The air in a rotary actuator pushes on one blade, which turns the shaft. You design the blade; rubber is moulded over it afterwards.

From the shaft axis and the chamber's mid-height:
- The shaft's hub is 10 mm across. Its slot is 2.77 mm wide and 23.97 mm long with round ends; the floor is 1 mm from the axis, and the mouth is chamfered 0.5 mm.
- The chamber has a 33 mm bore, is 31 mm high and has 2 mm corners. The rubber needs at least 1.3 mm between blade and chamber on all three free edges.
- With rubber on both flanks, the vane is 5 mm thick. Each flank needs at least 0.8 mm, because it lands on a stop.

At 1.0 MPa the air pushes with 357 N, centred 10.75 mm from the axis, from either side. The blade must sit without play. 20,000 a year.

A flat blade with one thinner edge suits blanking from strip. I take 3 mm S355, which leaves 1 mm of rubber on each flank.

The blade reaches 15 mm from the axis and is 28 mm high, so the rubber gets 1.5 mm above and below. The tip is flat, with its edges 15.07 mm from the axis, which leaves at least 1.4 mm there. Its outer corners have a 1.5 mm radius to follow the chamber's.

Strip isn't accurate enough for a press fit, so the tongue is milled to 2.8 mm, 0.03 mm over the slot. It is 24 mm high with round ends, like a tall key, and stops on the slot's floor.

Bending is worst where the slot begins to grip, 4.5 mm from the axis: 357 N × 6.25 mm = 2.2 N m. The tongue's section modulus is 30 mm³, which gives 75 MPa, about a fifth of the steel's yield.

CAD program (OpenSCAD, mm):

```openscad
// Vane blade. Z is the shaft's axis, and z = 0 the chamber's mid-height; the blade points to +Y.

$fn = 96;

hub_d = 10;  // of the shaft
slot_depth = 4;
blade_t = 3;
blade_reach = 15;  // from the axis
blade_heel = 6;  // from the axis
blade_h = 28;
blade_corner_r = 1.5;
tongue_t = 2.8;
tongue_h = 24;
slot_floor = hub_d / 2 - slot_depth;
eps = 0.01;

module outline() {
    hull() {
        translate([blade_heel, -blade_h / 2])
            square([blade_reach - blade_heel - blade_corner_r, blade_h]);
        for (side = [-1, 1])
            translate([blade_reach - blade_corner_r, side * (blade_h / 2 - blade_corner_r)])
                circle(r = blade_corner_r);
    }
}

module tongue() {
    translate([0, slot_floor, 0])
        rotate([-90, 0, 0])
            linear_extrude(height = blade_heel - slot_floor + eps)
                hull()
                    for (side = [-1, 1])
                        translate([0, side * (tongue_h - tongue_t) / 2])
                            circle(d = tongue_t);
}

union() {
    rotate([90, 0, 90])
        linear_extrude(height = blade_t, center = true)
            outline();
    tongue();
}
```
